Sixty times a year we need the frame that carries three covers side by side in a drone's belly. x is aft from the wing's leading edge, y from the centre line, heights are over the belly's outer face.

The skin is 0.8 mm thick and cut away from x = 49.7 to 297.3, y ±74.3. Bay walls stand at y = ±82. Launch lugs on their inner faces reach in to y = ±78, at x = 132 to 168 and 187 to 223, and pass down through the skin. Inside the skin, the nose frame ends at x = 46 and the flange of a release housing starts at x = 303.2. The covers are 148 mm wide and span x 50 to 98, 98.5 to 181 and 197 to 297. They seat 1 mm up. Their M3 screws are at y = ±69.5 and x = 74; 112 and 168; 212 and 282.

These must pass in from below: a motor controller 36 mm long that reaches y = 60, a board tray of 70 x 120, and a camera bracket of 82 x 112. Each opening gets a foam seal 4 mm wide, 3 mm thick free and 2.1 mm when shut.

A power socket, 13 x 26 x 20 mm, sits at (189, 0) and is reached from outside. Rain and -20 to 40 C.

Ten screw seats, three sealed openings and a socket have to keep their places in one piece, and a thin skin gives them no help. Printed in PA12 powder, all of it comes in one part without a mould.

A 2 mm ledge, 256 x 154 mm, is bonded inside the skin's edge and stays clear of the bay walls and, by 1 mm, of the lugs on them. The openings are 122 mm wide and 38, 72.5 and 90 mm long, so each unit passes with a little room.

Round each runs a rebate 4.4 mm wide, whose roof is 3.1 mm over the belly. It squeezes the foam by 30% once the cover seats. The screws stand outside the seal, so they don't cut the foam. Each has an 8 mm boss with a hole for a brass insert. A hole right through the boss would let rain creep up the thread into the bay, so each boss is 7 mm high, with the top 1 mm closed. The hole is 6 mm deep, and an M3 x 6 screw reaches 5 mm into it through the first cover, which is 1 mm thick, and 4.5 mm through the other two, which are 1.5 mm thick. In a boss 6 mm high, the screws of the first cover would touch the closed top.

Ribs 1.6 mm thick stiffen the edges that cross the bay, where the ledge has no wall near it. The rebate takes their foot, so they are 5.85 mm high and end 8.95 mm over the belly. Between the second and third covers a bar lies flush with the belly. It has a pocket for the socket, with 1.9 mm walls.

The part in CadQuery (millimetres):

```python
"""Equipment frame."""

import cadquery as cq

SIDES = (-1, 1)
SKIN = 0.8
GLUE = 0.15  # bond line under the skins
INSIDE = SKIN + GLUE
PLAY = 0.2
HATCH_T = 1
HATCH_GAP = 0.3
HATCH_R = 6
FRAME_T = 2
WEB_T = 1.6
BOSS_D = 8
BOSS_H = 7
BOSS_TOP = 1  # closed, so that no rain creeps up a screw's thread into the bay
INSERT_D = 4
SEAL_W, SEAL_ROOF, LEDGE_RIB_H = 4, 1.5, 8
BAY_SEAL = (3, 2.1)
BAY_HALF_OPEN = 61
BAY_HALF_HATCH = 74
BAY_HALF_FRAME = 77
BAY_SCREW_Y = 69.5
CONTROLLER_OPEN, AVIONICS_OPEN, PAYLOAD_OPEN, BAY_LEDGE = (55, 93), (103.5, 176), (202, 292), 5
BAY_FRAME_X = (47, 303)
CONTROLLER_SCREWS, AVIONICS_SCREWS, PAYLOAD_SCREWS = ([(x, side * BAY_SCREW_Y) for x in xs for side in SIDES] for xs in ((74,), (112, 168), (212, 282)))
EQUIPMENT_SCREWS = CONTROLLER_SCREWS + AVIONICS_SCREWS + PAYLOAD_SCREWS
QS8 = (13, 26, 20)
ARMING_X = 189
LOW = (True, True, False)


def mid(pair):
    return (pair[0] + pair[1]) / 2


def span(pair):
    return pair[1] - pair[0]


def hatch_frame(ends, half_width, screws):
    """A ledge that is bonded inside the skin, with a boss and an insert at each screw."""
    inside = cq.Workplane("XY", origin=(0, 0, INSIDE))
    ledge = (
        inside.center(mid(ends), 0)
        .rect(span(ends), 2 * half_width)
        .extrude(FRAME_T)
        .edges("|Z")
        .fillet(HATCH_R)
    )
    bosses = inside.pushPoints(screws).circle(BOSS_D / 2).extrude(BOSS_H)
    inserts = inside.pushPoints(screws).circle(INSERT_D / 2).extrude(BOSS_H - BOSS_TOP)
    return ledge.union(bosses).cut(inserts)


def grown(ends, amount, bottom, top):
    """A block over a bay opening that is grown by an amount on each side."""
    return cq.Workplane("XY", origin=(mid(ends), 0, bottom)).box(
        span(ends) + 2 * amount, 2 * (BAY_HALF_OPEN + amount), top - bottom, centered=LOW
    )


def sealed_frame(plain, openings, seal):
    """A hatch frame with a rebate for a gasket round each opening, inside the screws. A rib stiffens each free edge."""
    frame, rebate, seat = plain, SEAL_W + 2 * PLAY, HATCH_T + seal[1]
    for ends in openings:
        frame = frame.union(grown(ends, rebate + SEAL_ROOF, INSIDE, seat + SEAL_ROOF))
        for way, x in zip(SIDES, ends):
            rib = cq.Workplane("XY", origin=(x + way * WEB_T / 2, 0, INSIDE)).box(
                WEB_T, 2 * (BAY_HALF_OPEN + rebate), LEDGE_RIB_H, centered=LOW
            )
            frame = frame.union(rib)
    for ends in openings:
        frame = frame.cut(grown(ends, rebate, 0, seat))
        frame = frame.cut(grown(ends, 0, 0, 2 * LEDGE_RIB_H))
    return frame


plain = sealed_frame(
    hatch_frame(BAY_FRAME_X, BAY_HALF_FRAME, EQUIPMENT_SCREWS),
    [CONTROLLER_OPEN, AVIONICS_OPEN, PAYLOAD_OPEN],
    BAY_SEAL,
)

# the bar between the hatches, flush with the belly, holds the arming socket
arming = cq.Workplane("XY", origin=(ARMING_X, 0, 0))
bar = arming.box(PAYLOAD_OPEN[0] - AVIONICS_OPEN[1] - 2 * (BAY_LEDGE + HATCH_GAP), 2 * BAY_HALF_HATCH, INSIDE, centered=LOW)
socket = arming.workplane(offset=INSIDE).box(QS8[0] + 2 * FRAME_T, QS8[1] + 2 * FRAME_T, QS8[2], centered=LOW)
pocket = arming.box(QS8[0] + PLAY, QS8[1] + PLAY, 2 * QS8[2], centered=LOW)

result = plain.union(bar).union(socket).cut(pocket)
```
